On top of the robot's mast sits a hollow head that reaches forward and carries a camera. This part is its side wall.

Measure forward from the mast's middle, and down from the head's top face. The top is a 2 mm sheet, 90 mm wide, with straight sides and a round nose of 45 mm radius centred 190 mm forward. At the back it turns down with an outer radius of 28 mm, and its inner face lies 10.5 mm behind the middle. A bottom plate closes the head 28 mm down. It turns down above the mast's front wall, and its rear face is 10.5 mm forward. The mast, 25 mm deep, begins 75 mm down.

Someone may press on the nose's tip with 100 N. Sensors inside must stay reachable through the bottom plate. The head is wiped with disinfectant. Build 200 a year.

Pressed at its tip, the head is a cantilever 222 mm long with 22 N m at the mast. The top sheet alone, 90 × 2 mm, would see 22,200/60 = 370 MPa and bend for good. Walls 26 mm deep make it a channel with a second moment of about 12,700 mm⁴, and the stress falls to 41 MPa at their lower edge.

So 1.2 mm DC01 is enough. One strip goes from the back along one side, round the nose and back along the other, without a seam where people look. It is laser-cut flat, with the nose rolled, then welded under the top and coated with the head.

Near the mast each side runs on down to 75 mm, as a leg 21 mm deep between bottom plate and rear sheet. The upper rear corner follows the top's bend with a 26 mm radius. The underside stays open for the plate.

The part in OpenSCAD (millimetres):

```openscad
// Head skirt. The nose points to -y, and the mast's middle lies at y = 85; z = 0 is the head's top face.

$fn = 192;

SKIN = 1.2;
PANEL = 2;
MAST_W = 90;
MAST_D = 25;
MAST_Y = 85;
MAST_TOP = 1770;
HEAD_TOP = 1845;
HEAD_H = 28;
HEAD_NOSE_Y = -105;
HEAD_BEND = 28;
MAST_FRONT = MAST_Y - MAST_D / 2;
MAST_BACK = MAST_Y + MAST_D / 2;
HEAD_NECK = MAST_TOP - HEAD_TOP;
HEAD_TIP = HEAD_NOSE_Y - MAST_W / 2;
eps = 0.01;

// Points of an arc about c, from angle a to angle b.
function arc(c, r, a, b, n = $fn / 4) =
    [for (i = [0:n]) let (t = a + (b - a) * i / n) c + r * [cos(t), sin(t)]];

// The head from above: a round nose and straight sides.
module head_outline(inset, back) {
    translate([0, HEAD_NOSE_Y]) {
        circle(MAST_W / 2 - inset);
        translate([-(MAST_W / 2 - inset), 0])
            square([MAST_W - 2 * inset, back - HEAD_NOSE_Y]);
    }
}

front = MAST_FRONT + PANEL;
back = MAST_BACK - PANEL;
neck_r = 2 * PANEL;
bend_r = HEAD_BEND - PANEL;

// The skirt from the side, in y and z.
module side_outline() {
    polygon(concat(
        [[HEAD_TIP - 1, -HEAD_H]],
        arc([front - neck_r, -HEAD_H - neck_r], neck_r, 90, 0),
        [[front, HEAD_NECK], [back, HEAD_NECK]],
        arc([back - bend_r, -PANEL - bend_r], bend_r, 0, 90),
        [[HEAD_TIP - 1, -PANEL]]
    ));
}

module skirt() {
    intersection() {
        translate([0, 0, HEAD_NECK])
            linear_extrude(height = -HEAD_NECK)
                difference() {
                    head_outline(0, MAST_BACK);
                    head_outline(SKIN, MAST_BACK + eps);
                }
        rotate([90, 0, 90])
            linear_extrude(height = 2 * MAST_W, center = true)
                side_outline();
    }
}

skirt();
```
